Design the blade for a drone's folding propeller that turns anticlockwise, seen from above. Two blades make a propeller.

1. The pivot is vertical, 39 mm from the rotor's axis. The tip circle may be up to 765 mm.
2. A brass eye, 12 mm outside and 10 mm long, lines the pivot hole and is fixed in the blade.
3. Washers of 18 mm press on both ends of the eye. Beyond them, hub and strap leave 13.6 mm of height near the pivot.
4. Each blade lifts about 32 N at 2,750 rpm, a little above hover, and 73 N at 4,400 rpm.
5. At 4,400 rpm it pulls outward with 2.3 kN.
6. Under load the blade may untwist by about 3 degrees.
7. Sun, water and crop chemicals.

Yearly need: 2,000 of this hand.

A twisted aerofoil with a metal eye inside, 2,000 times a year and always alike, calls for injection moulding. PA6-GF30 has the strength and flows into thin edges.

The blade reaches 342 mm from its pivot, for a 762 mm circle. Its chord is widest, 57 mm (54.5 seen from above), at 104 mm out and narrows to 16 at the tip. The pitch falls from about 18 degrees there to 10 at the tip, with the 3 degrees that load takes away already added. The trailing edge stays 0.9 mm thick so that the mould fills.

Round the eye lies a flat plate, 28 mm wide and 5.6 thick. Bosses of 18 mm bring it up to the eye's 10 mm, so the washers bear fully. Beside the eye the pull gives 2,300 / (6 x 10 + 10 x 5.6) = 20 MPa on average. The bosses' feet have a 2 mm blend, and the neck thins over its last 10 mm into the aerofoil, because steps there would raise that stress.

The model, in build123d:

```python
"""Blade CCW. Z is the pivot's axis, with Z = 0 halfway up the eye; X points out along the blade."""

from math import sqrt
from build123d import *

DRAFT = 1.0
EYE_R = 14
EYE_T = 10
EYE_D = 12
EYE_BOSS, NECK_T, EYE_END, NECK_RUN, EYE_TIP_T = 18, 5.6, 36, 10, 2.6  # the flat neck runs out into the aerofoil
BOSS_BLEND = 2  # at the foot of the eye's bosses
BLADE_ROWS = [(12, 9.5, -9.5, 0, 0, 3.6), (24, 12.5, -14, 0.5, -1.5, 4.2), (38, 15, -21, 1.8, -6.5, 5.5), (56, 17.5, -28.5, 3.6, -12, 5.5), (78, 19.5, -33, 4.8, -14, 5.3), (104, 20.5, -34, 5, -12.5, 5),
              (140, 21, -31, 4.8, -9.8, 4.6), (180, 20, -27, 4.3, -7.2, 4), (220, 18, -22.5, 3.6, -5.1, 3.4), (280, 14, -15.5, 2.6, -3, 2.6), (342, 8, -8, 1.3, -1.4, 1.9)]
TIP_R = 12
TRAIL_T, CAMBER = 0.9, 0.055  # with the 3 degrees that a blade untwists, two blades together: 147 N and 4.8 N m at 4400 rpm; 65 N and 2.2 N m at 2750 rpm, a little above hover
UP = (Align.CENTER, Align.CENTER, Align.MIN)


def even(rows, count):
    """Rows at even steps of their first value, on smooth curves through the given ones."""
    rates = [[(v - u) / (b[0] - a[0]) for u, v in zip(a, b)] for a, b in zip(rows, rows[1:])]
    slopes = [rates[0], *([2 * p * q / (p + q) if p * q > 0 else 0 for p, q in zip(a, b)] for a, b in zip(rates, rates[1:])), rates[-1]]
    out = []
    for i in range(count):
        s = rows[0][0] + (rows[-1][0] - rows[0][0]) * i / (count - 1)
        k = max(j for j in range(len(rows) - 1) if rows[j][0] <= s)
        h = rows[k + 1][0] - rows[k][0]
        t = (s - rows[k][0]) / h
        out.append([(1 + 2 * t) * (1 - t) ** 2 * a + t * (1 - t) ** 2 * h * p + t * t * (3 - 2 * t) * b + t * t * (t - 1) * h * q for a, b, p, q in zip(rows[k], rows[k + 1], slopes[k], slopes[k + 1])])
    return out


BLADE_SECTIONS = even(BLADE_ROWS, 23)


def mean_line(row, f):
    """The point of a blade section's mean line at f of the chord from the leading edge."""
    s, lead, trail, z_lead, z_trail, _ = row
    bow = CAMBER * (lead - trail) * min(1, (s - BLADE_ROWS[0][0]) / 40)
    return Vector(s, lead + (trail - lead) * f, z_lead + (z_trail - z_lead) * f + 4 * bow * f * (1 - f))


def aerofoil(row):
    def skin(f, side):
        half = 5 * (0.2969 * sqrt(f) - 0.126 * f - 0.3516 * f ** 2 + 0.2843 * f ** 3 - 0.1036 * f ** 4) * (row[5] - 0.5 * TRAIL_T) + TRAIL_T / 2 * sqrt(f)
        return mean_line(row, f) + Vector(0, 0, side * half)
    steps = [(k / 6) ** 2 for k in range(1, 7)]
    upper, lower = ([mean_line(row, 0)] + [skin(f, side) for f in steps] for side in (1, -1))
    even = list(range(len(upper)))
    return Face(Wire([Edge.make_spline(upper, parameters=even), Edge.make_line(upper[-1], lower[-1]), Edge.make_spline(lower[::-1], parameters=even)]))


def eye_plate():
    """Half of it is drawn, with draft from the parting, and mirrored."""
    with BuildPart() as plate:
        with BuildSketch() as outline:
            with BuildLine():
                Polyline((0, -EYE_R), (EYE_END, 4 - EYE_R), (EYE_END, EYE_R - 2), (0, EYE_R))
                ThreePointArc((0, EYE_R), (-EYE_R, 0), (0, -EYE_R))
            make_face()
            fillet(outline.vertices().group_by(Axis.X)[-1], 6)
        extrude(amount=NECK_T / 2, dir=(0, 0, 1), taper=DRAFT)
        with BuildSketch(Plane.XZ):  # it thins toward the aerofoil
            Polygon((EYE_END - NECK_RUN, NECK_T / 2), (EYE_END + 1, EYE_TIP_T / 2), (EYE_END + 1, EYE_T), (EYE_END - NECK_RUN, EYE_T), align=None)
        extrude(amount=2 * EYE_R, both=True, mode=Mode.SUBTRACT)
        with Locations((0, 0, NECK_T / 2)):
            Cone(EYE_BOSS / 2 + 0.2, EYE_BOSS / 2, (EYE_T - NECK_T) / 2, align=UP)
        fillet(plate.faces().filter_by(Plane.XY).sort_by(Axis.Z)[-2].inner_wires().edges(), BOSS_BLEND)
        mirror(about=Plane.XY)
    return plate.part


with BuildPart() as blade:
    loft([aerofoil(row) for row in BLADE_SECTIONS])
    with BuildSketch(Plane.XY.offset(-10)):  # rounds the tip's leading corner
        tip, lead = BLADE_ROWS[-1][:2]
        with Locations((tip + 0.5 - TIP_R, lead + 2 - TIP_R)):
            Rectangle(2 * TIP_R, 2 * TIP_R, align=(Align.MIN, Align.MIN))
            Circle(TIP_R, mode=Mode.SUBTRACT)
    extrude(amount=20, mode=Mode.SUBTRACT)
    add(eye_plate())
    Hole(EYE_D / 2)

result = blade.part
```
